Four TO-247 devices, transistors or diodes, lose up to 10 W each and share one heat sink on a power board. Six identical sinks go into each module, which makes 120,000 a year, so the price of a piece matters.

The devices stand upright in two rows, back to back. Their pin rows are 14.8 mm apart; each pin row is 2.4 mm from the device's back, and a 2 mm insulator lies behind that. In each row the fixing holes are 23 mm apart, 20 mm above the board, and the insulators reach up to 28 mm. Two M3 screws, 38 mm apart on the centre line, come up through the board and enter up to 8 mm. Air flows along the rows. Neighbouring parts leave a space 48 mm wide, 50 mm long and 73 mm high.

One constant section suits air that flows along it, so the sink is extruded in 6063 aluminium and sawn to 48 mm. Drilling and tapping in a jig are the only other cuts.

The pin rows and insulators leave exactly 6 mm for the stem between them. Two 3.4 mm cross holes let one screw clamp a device on each face. From below, two M3 threads go 9 mm deep, with 1.5 mm of metal on either side, and their 11.5 mm drillings end short of the cross holes.

Fins start just above the insulators. There are seven on each side at 6 mm pitch, 20 mm long, tapering from 2.2 to 1.4 mm. The gaps are about 4 mm wide, which the die's tongues can bear. The fins' faces add up to 14 x 2 x 20 x 48 mm, about 270 cm². The temperature at 40 W is to be tested.

The part in CadQuery (millimetres):

```python
"""Heat sink."""

import cadquery as cq

SINK_L, SINK_W, SINK_H, STEM, FINS, FIN_PITCH = 48, 46, 68, 6, 7, 6
SINK_SCREW, SINK_TAP, SINK_DRILL = 19, 9, 11.5  # M3
DEVICE_Y = 11.5
DEVICE_HOLE = 20


def sink_outline():
    """A stem with tapered fins to both sides, above the devices."""
    side = [(STEM / 2, 0)]
    for k in range(FINS):
        z = SINK_H - 1.1 - FIN_PITCH * (FINS - 1 - k)
        side += [(STEM / 2, z - 1.1), (SINK_W / 2, z - 0.7), (SINK_W / 2, z + 0.7), (STEM / 2, z + 1.1)]
    return side + [(-x, z) for x, z in reversed(side)]


sink = (
    cq.Workplane("XZ")
    .polyline(sink_outline())
    .close()
    .extrude(SINK_L / 2, both=True)
    .edges("|Y and (not <Z) and (not >Z)")
    .fillet(0.6)
)

device_holes = (
    cq.Workplane("YZ")
    .pushPoints([(-DEVICE_Y, DEVICE_HOLE), (DEVICE_Y, DEVICE_HOLE)])
    .circle(1.7)
    .extrude(STEM / 2, both=True)
)

screws = cq.Workplane("XY").pushPoints([(0, -SINK_SCREW), (0, SINK_SCREW)])
taps = screws.circle(1.5).extrude(SINK_TAP)
drills = screws.circle(1.25).extrude(SINK_DRILL)

result = sink.cut(device_holes).cut(taps).cut(drills)
```
